For narrow vessels, a suction handpiece takes a fine steel tube where it otherwise carries a disposable pipette tip, and the tube needs a hub that pushes onto the same cone. That cone is 4.75 mm wide at its end and widens by 0.07 mm per mm over 10 mm. The tube is 48 mm long and 1.6 mm outside, with a waist of 1.45 mm from 2 to 5 mm from its inner end, and at least 35 mm of it must stay bare. The joint carries watery waste under 0.93 bar of vacuum, gets knocked against glass, and is steamed at 121 °C; 1,500 hubs are needed each year.

Gluing so thin a tube would put adhesive in the waste and the steam. I mould the acetal hub round the tube instead: the plastic fills the waist and keys the tube against pulling.

The tube sits 9 mm deep, which covers the whole waist and leaves 39 mm bare. During moulding it butts on the core pin, which keeps its bore open.

The hub's mouth copies a pipette tip, 5.2 mm wide and narrowing by 0.07 mm per mm over 10 mm. It wedges after (5.2 - 4.75) / 0.07 = 6.4 mm, so the cone never reaches the end of the taper.

From there the bore narrows smoothly to 2.2 mm and then to the tube, without a pocket where waste could stay. The outside tapers from 8 to 4 mm over 46 mm. With the bore narrowing alongside, the wall stays between 1.2 and 1.6 mm and cools evenly.

CAD program (CadQuery, mm):

```python
"""Needle hub."""

import cadquery as cq

CANNULA_WAIST = (1.45, 2, 5)
CONE_TAPER = 0.07
CONE_L = 10
TIP_BORE = 5.2
HUB_L = 46
CANNULA_D = 1.6
CANNULA_L = 48
CANNULA_IN = 9


def turned(points):
    """A closed outline of (diameter, z), revolved about z."""
    return (
        cq.Workplane("XZ")
        .polyline([(d / 2, z) for d, z in points])
        .close()
        .revolve(360, (0, 0), (0, 1))
    )


def make_cannula():  # its waist keys it in the hub
    d, z0, z1 = CANNULA_WAIST
    return turned([
        (0, 0),
        (CANNULA_D, 0),
        (CANNULA_D, z0),
        (d, z0),
        (d, z1),
        (CANNULA_D, z1),
        (CANNULA_D, CANNULA_L),
        (0, CANNULA_L),
    ])


hub = turned([(0, 0), (8, 0), (4, HUB_L), (0, HUB_L)])
bore = turned([
    (0, 0),
    (TIP_BORE, 0),
    (TIP_BORE - CONE_TAPER * CONE_L, CONE_L),
    (2.2, HUB_L - CANNULA_IN - 1),
    (CANNULA_D, HUB_L - CANNULA_IN),
    (0, HUB_L - CANNULA_IN),
])

result = hub.cut(bore).cut(make_cannula().translate((0, 0, HUB_L - CANNULA_IN)))
```
